A small job: get the water out of the pan under the freezer and into the drip tray in front, where staff will notice a leak.

Take the centre of the pan's drain hole, at the level of the pan's inside floor, as zero. The hole is 8.2 mm in a 1.5 mm floor. The chamber wall stands between 22.5 and 24.5 mm forward, with an 11 mm hole whose centre is 33.5 mm below zero. The drip tray begins 30 mm forward, and its rim is 122 mm down. An air duct's face is 12.5 mm behind zero, so there's no room that way.

What comes through is condensation, now and then with some sticky mix. It has to survive a pipe brush. No load. 120 a year.

One bend is enough: straight down from the pan, then forward through the wall. The part is stainless tube, 8 mm outside with a 1 mm wall, which welds to a stainless pan and leaves a 6 mm bore.

Its upper end is flush with the pan's inside floor. If it stood proud, water would stay behind it.

The bend has a 16 mm radius, twice the tube's diameter, so it stays round and a flexible brush gets through. All of it lies forward of the upright leg, and the tube keeps 8.5 mm from the duct.

The spout ends 40 mm forward, 10 mm inside the tray's rear edge and 15.5 mm proud of the wall, so drops land within the tray's edge and don't creep back along the sheet. In the wall's hole it has 1.5 mm all round and needs no exact fit. The spout runs level, so the last drops may hang in it.

CAD program (CadQuery, mm):

```python
"""Pan drain, placed as in the whole kiosk: the brief's zero is at (-240, 14, 433.5), forward is -Y and up is +Z."""

import cadquery as cq

TUBE = 30
FREEZER_RAIL_Z = 465
PIPE_D = 8
PIPE_WALL = 1
PIPE_R = 16
PAN_T = 1.5
PAN_H = 18
PAN_Z = FREEZER_RAIL_Z - TUBE / 2
DRAIN_PATH = [(-240, 14, PAN_Z - PAN_H + PAN_T), (-240, 14, 400), (-240, -26, 400)]
path = DRAIN_PATH
d = PIPE_D
wall = PIPE_WALL
radius = PIPE_R

start, corner, end = path

line = (
    cq.Workplane("YZ", origin=(corner[0], 0, 0))
    .moveTo(start[1], start[2])
    .lineTo(corner[1], corner[2] + radius)
    .tangentArcPoint((corner[1] - radius, corner[2]), relative=False)
    .lineTo(end[1], end[2])
)

result = (
    cq.Workplane(cq.Plane(origin=start, xDir=(1, 0, 0), normal=(0, 0, -1)))
    .circle(d / 2)
    .circle(d / 2 - wall)
    .sweep(line)
)
```
